- 4,000 a year, two per adapter. Each links a sliding lens cell to a helical groove in a focusing ring.
- Radii from the optical axis; the pin lies radially.
- Cell: 5 mm flat seat at radius 14, with an M2.5 × 0.45 hole through to radius 9.5, where light passes.
- Fixed sleeve, radius 14.5 to 17.2: upright track 4.1 mm wide.
- Ring, radius 17.25 to 19.25: groove 4.0 mm wide.
- The pin slides along both in grease. Side load: 4.4 N if one pin carries it all.
- Must be fitted from outside, through the track, with the cell already in place.

The pin slides along two walls and has to be round and smooth, so it is turned from stainless 303, which cuts freely. The quantity is too small to repay heading tools.

The head is 3.92 mm across: 0.08 mm play in the groove and 0.18 in the track. At 5 mm long it ends at radius 19, 0.25 short of the groove's root. The M2.5 shank is 4.4 mm long and stops 0.1 mm short of the cell's bore.

A relief 1.8 mm across and 1.1 long under the head lets the shoulder seat flat. It is the weakest section: 4.4 N at a lever of about 5.1 mm gives 4.4 × 5.1 / 0.57 = 39 MPa, which is low for this steel. A slot 1 mm wide and 0.7 deep in the outer end takes a screwdriver from outside the sleeve.

The part in CadQuery (millimetres):

```python
"""Drive pin. Its origin is in the shoulder; the thread points to -z."""

import cadquery as cq

EDGE = 0.2  # broken edges
GROOVE_W = 4
PIN_D, PIN_HEAD = GROOVE_W - 0.08, 5
PIN_THREAD = 2.5
PIN_SHANK = 4.4
PIN_TIP = 0.3
PIN_RELIEF_D, PIN_RELIEF_W, PIN_SLOT_W, PIN_SLOT_DEPTH = 1.8, 1.1, 1, 0.7


pin = (
    cq.Workplane("XZ")
    .polyline([
        (0, -PIN_SHANK),
        (PIN_THREAD / 2, -PIN_SHANK),
        (PIN_THREAD / 2, -PIN_RELIEF_W),
        (PIN_RELIEF_D / 2, -PIN_RELIEF_W),
        (PIN_RELIEF_D / 2, 0),
        (PIN_D / 2, 0),
        (PIN_D / 2, PIN_HEAD),
        (0, PIN_HEAD),
    ])
    .close()
    .revolve(360, (0, 0, 0), (0, 1, 0))
)
pin = pin.faces("<Z").edges().chamfer(PIN_TIP)
pin = pin.faces(">Z").edges().chamfer(EDGE)

slot = cq.Workplane("XY", origin=(0, 0, PIN_HEAD)).box(PIN_SLOT_W, GROOVE_W, 2 * PIN_SLOT_DEPTH)

result = pin.cut(slot)
```
